This part closes the rear of a leak tray formed by a drawer's base plate, round a notch through which pipes and cables pass, and lets the tray overflow into that notch once it holds about 2 l. Seen from the front and measured from the plate's centre line and the notch's front edge, the notch runs from 137 mm left to 103 mm right and is open to the rear; side lips stand 185 mm out with 4 mm bends, panel feet begin 142 mm out and end 59 mm back, with panels that reach 66 mm back from 10 mm up, and bolts that must stay outside the tray begin 76 mm back. The front dam, 13 mm high, stands 568 mm ahead; overflow has to begin on the right, beside the water pipes, since electrical sockets are on the left, and 300 are needed a year.

One strip of 2 mm 304 sheet, laser-cut and bent four times, follows the notch 1 mm outside its edge and then turns out to both lips. A single piece leaves no joints at the corners to seal; it is welded to the plate and lips, and its lower end corners have a 4 mm radius to fit their bends.

The outer wings stand 69 to 71 mm back, between panels and bolts. On the left, the strip passes the panel foot with 2 mm to spare.

It is 13 mm high like the front dam, with a weir 30 mm long and 4 mm deep in its right flank. Water therefore stands 9 mm deep before it spills: 0.218 m² × 9 mm = 2.0 l. Brim-full, the weir passes about 1.84 × 0.03 × 0.004^1.5 m³/s, or 0.8 l/min. It steers the first overflow and slow leaks; a burst line would also run over the rest of the rim.

The part in OpenSCAD (millimetres):

```openscad
// Rear dam, bent round the base plate's notch.
// Drawn as seen from behind: +x is the left of the front view, y = 0 lies on the base plate,
// and z runs to the rear from 3 mm ahead of the notch's front edge.

$fn = 96;

BOWL_X = 13;
SHEET_T = 2;  // light sheet and its inside bend radius
SHEET_R = 2;
PLATE_T = 3;  // load-bearing sheet
PLATE_R = 4;
DRAWER_W = 376;
DAM_H = 13;  // two dams make each base plate a tray of 2 l, which overflows beside the water risers
DAM_Y = [35.5, 675];
WEIR = [30, 4];
STACK_Y = 640;
RISER_SPAN = [-149, 89];
TRAY_NOTCH = [BOWL_X + RISER_SPAN[0] - 1, BOWL_X + RISER_SPAN[1] + 1, STACK_Y - 34];  // left, right and front edge; it passes drain stack, supply lines and cables

half = DRAWER_W / 2 - PLATE_T;
bend = SHEET_T + SHEET_R;
left = TRAY_NOTCH[0];
right = TRAY_NOTCH[1];
edge = TRAY_NOTCH[2];
weir = WEIR[0];
deep = WEIR[1];
ends = [SHEET_R - right - 1, 1 - left - SHEET_R];
leg = DAM_Y[1] - edge + 1 + SHEET_T - SHEET_R;
eps = 0.01;

// Section of a square flange, given on the outside of the bend: it leaves along x and turns toward y.
module fold(height, t, r) {
    intersection() {
        translate([0, r + t])
            difference() {
                circle(r + t);
                circle(r);
            }
        square(r + t);
    }
    translate([r, r + t])
        square([t, height - r - t]);
}

// Leg and outer flange that follow the web's end at x.
module side(x) {
    translate([x, 0])
        fold(leg, SHEET_T, SHEET_R);
    translate([x + SHEET_R, leg])
        rotate(90)
            mirror([0, 1])
                fold(half - x - SHEET_R, SHEET_T, SHEET_R);
}

module profile() {
    translate([ends[0], 0])
        square([ends[1] - ends[0], SHEET_T]);
    side(ends[1]);
    mirror([1, 0])
        side(-ends[0]);
}

// Waste outside the rounded lower corner of the outer flange at +x, the left one seen from the front.
module corner() {
    translate([half - PLATE_R, 0, leg])
        linear_extrude(bend + eps)
            difference() {
                translate([0, -eps])
                    square(PLATE_R + eps);
                translate([0, PLATE_R])
                    circle(PLATE_R);
            }
}

difference() {
    translate([0, DAM_H, 0])
        rotate([90, 0, 0])
            linear_extrude(DAM_H)
                profile();
    corner();
    mirror([1, 0, 0])
        corner();
    translate([ends[0] - bend - eps, DAM_H - deep, (leg - weir) / 2])
        cube([bend + eps, deep + eps, weir]);
}
```
